We need the bladed wheel of a duct fan: 100 l/s against 180 Pa at 2,560 rpm, with a shaft power of about 67 W at most and no overload when the duct is open.

Measure forward (+) from the rotor's shoulder.

- Hub: a steel ring, 124 mm outside, from 0 to +22, knurled, with a groove 3 mm wide and 0.7 mm deep at +15 to +18. The wheel is built round it.
- Front: a separate ring, 2 mm thick and 222 mm across, closes the blades. Its flat rim has its rear face at +27 and its eye has a bore of 174 mm. The blades must carry it for good.
- A fixed inlet cone, 171 mm outside, ends at +51.
- Behind: a fixed bracket at −24, with a nut and screw end reaching −19.6.
- The casing's bore is 308 mm.

Seen from the inlet it turns clockwise. Air is up to 60 °C, and transport brings 10 g. Annual need: 30,000. No machining afterwards.

Backward-curved blades suit the overload rule, because their power peaks at mid flow. The wheel is injection moulded in PA6-GF30 round the steel ring, which the groove and knurl lock in.

Sixteen blades run from a radius of 85.5 to 108.5 mm, at 21° to the tangent at the nose and 27° at the tail. Their tips move at 29.1 m/s. At 0.65 of the dynamic pressure that gives about 330 Pa with the duct shut, which leaves room for losses at 180. The power peaks at an estimated 67 to 72 W, at the limit or just over it, so it must be measured.

The blades stand upright on a 2.6 mm back plate, so a plain two-part mould forms them. With 0.6° of draft they thin from 2.8 mm at the plate to 2 mm at the front ring's flat rim, and 1.5 mm at the front of their noses. Each ends in a tenon of 6 × 1.8 mm. Every second tenon starts as a longer stud and is staked into a head over the ring.

The hub blends into the plate in a cone that turns the air outward.

The model, in CadQuery:

```python
"""Impeller wheel. Back plate, backward-curved blades and hub. Each blade ends in a tenon in the front ring; every second one is staked over it.

Here z runs rearward along the wheel's axis, with the rotor's shoulder at z = 104: the brief's +27 is z = 77, its -24 is z = 128.
"""

import math

import cadquery as cq

NOZZLE_TO = 53
STACK_R = 60
SHOULDER_Z = 104
HUB_RING_Z, HUB_RING_D = 82, 124
HUB_BORE, HUB_LEAD = 2 * STACK_R - 0.08, 0.5  # press fit on the rotor, steel on steel
GROOVE_Z, GROOVE_W, GROOVE_D = 86, 3, 122.6
HUB_Z, HUB_R, HUB_KNEE, HUB_FOOT_R, HUB_BLEND = 84, 64.5, 97, 74.5, 10
PLATE_Z, PLATE_T = 116, 2.6
WHEEL_R = 111
BLADES, BLADE_PHASE, BLADE_ROOT, BLADE_DRAFT = 16, 4, 2.8, 0.6
BLADE_ARC = [(85.5, 0), (97, -16.7), (108.5, -29.8)]  # radius and angle: 21 degrees to the tangent at the nose, 27 at the tail
NOSE_Z = NOZZLE_TO + 3
RING_T, RING_Z, EYE_R, EYE_Z = 2, 77, 87, 48.5  # the eye laps the inlet cone by 4.5, and runs 1.6 from it
RING = [(EYE_R, EYE_Z), (EYE_R + 0.2, 58, 12), (96.5, RING_Z, 9), (WHEEL_R, RING_Z)]
TENON_AT = 0.87
TENON = (6, 1.8)
HEAD_LAP, HEAD_H, STUD_H = 1, 1, 2.7
BLADE = cq.Edge.makeThreePointArc(
    *(cq.Vector(r * math.cos(math.radians(a)), r * math.sin(math.radians(a)), 0) for r, a in BLADE_ARC)
)
PLACES = [cq.Location((0, 0, 0), (0, 0, 1), BLADE_PHASE + i * 360 / BLADES) for i in range(BLADES)]
TENONS = [
    place * cq.Location(cq.Plane(BLADE.positionAt(TENON_AT), BLADE.tangentAt(TENON_AT), (0, 0, 1)))
    for place in PLACES
]


def section(rows):
    """A half section through rows."""
    points = [row[:2] for row in rows]
    sketch = cq.Sketch().polygon(points + points[:1])
    for row in rows:
        if len(row) == 3:
            corner = cq.selectors.NearestToPointSelector((row[0], row[1], 0))
            sketch = sketch.reset().vertices(corner).fillet(row[2])
    return sketch.reset()


def turned(rows):
    """The section through rows, revolved about the wheel's axis."""
    return cq.Workplane("XZ").placeSketch(section(rows)).revolve(360, (0, 0, 0), (0, 1, 0))


def blade_outline(z, width):
    """The blade's round-ended outline at height z."""
    half = width / 2

    def side(at, distance):
        return BLADE.positionAt(at) + BLADE.tangentAt(at).cross(cq.Vector(0, 0, 1)) * distance

    start = side(0, half)
    return (
        cq.Workplane("XY", origin=(0, 0, z))
        .moveTo(start.x, start.y)
        .threePointArc(side(0.5, half), side(1, half))
        .threePointArc(BLADE.positionAt(1) + BLADE.tangentAt(1) * half, side(1, -half))
        .threePointArc(side(0.5, -half), side(0, -half))
        .threePointArc(BLADE.positionAt(0) - BLADE.tangentAt(0) * half, start)
        .close()
        .val()
    )


def placed(shape, places):
    """A copy of shape at each of the places."""
    return cq.Workplane("XY").newObject([shape.moved(place) for place in places])


def make_hub_ring():
    """The wheel is moulded round it, keyed by its straight knurl and its groove. It is pressed on the rotor, up to the shoulder there."""
    ring = (
        cq.Workplane("XY", origin=(0, 0, HUB_RING_Z))
        .circle(HUB_RING_D / 2)
        .circle(HUB_BORE / 2)
        .extrude(SHOULDER_Z - HUB_RING_Z)
        .faces(">Z")
        .edges(cq.selectors.RadiusNthSelector(0))
        .chamfer(HUB_LEAD)
    )
    groove = (
        cq.Workplane("XY", origin=(0, 0, GROOVE_Z))
        .circle(HUB_RING_D / 2)
        .circle(GROOVE_D / 2)
        .extrude(GROOVE_W)
    )
    return ring.cut(groove)


staked = True

bore, back = HUB_BORE / 2, PLATE_Z + PLATE_T
blade_tip = BLADE_ROOT - 2 * (PLATE_Z - NOSE_Z) * math.tan(math.radians(BLADE_DRAFT))
blade = cq.Solid.makeLoft([blade_outline(PLATE_Z, BLADE_ROOT), blade_outline(NOSE_Z, blade_tip)], True)

wheel = (
    turned([(bore, HUB_Z), (HUB_R, HUB_Z, 1), (HUB_R + 0.5, HUB_KNEE, 20), (HUB_FOOT_R, PLATE_Z, HUB_BLEND), (WHEEL_R, PLATE_Z), (WHEEL_R, back),
            (HUB_FOOT_R - 1.6, back, HUB_BLEND + PLATE_T), (HUB_R - 1.4, HUB_KNEE + 2), (bore, HUB_KNEE + 2)])
    .cut(make_hub_ring())
    .union(placed(blade, PLACES))
)
# the blade roots on the plate
wheel = (
    wheel.edges()
    .filter(lambda e: abs(e.Center().z - PLATE_Z) < 0.01 and math.hypot(e.Center().x, e.Center().y) > HUB_FOOT_R)
    .fillet(0.7)
)

# the front ring's seat, the tenons, and their heads, which are moulded as studs of the same volume
wheel = wheel.cut(turned(RING + [(WHEEL_R, EYE_Z)]))
tenon = cq.Workplane("XY", origin=(0, 0, RING_Z)).slot2D(*TENON).extrude(-RING_T)
head = (
    cq.Workplane("XY", origin=(0, 0, RING_Z - RING_T))
    .slot2D(*(size + 2 * HEAD_LAP if staked else size for size in TENON))
    .extrude(-HEAD_H if staked else -STUD_H)
)
wheel = wheel.union(placed(tenon.val(), TENONS)).union(placed(head.val(), TENONS[::2]))

result = wheel
```
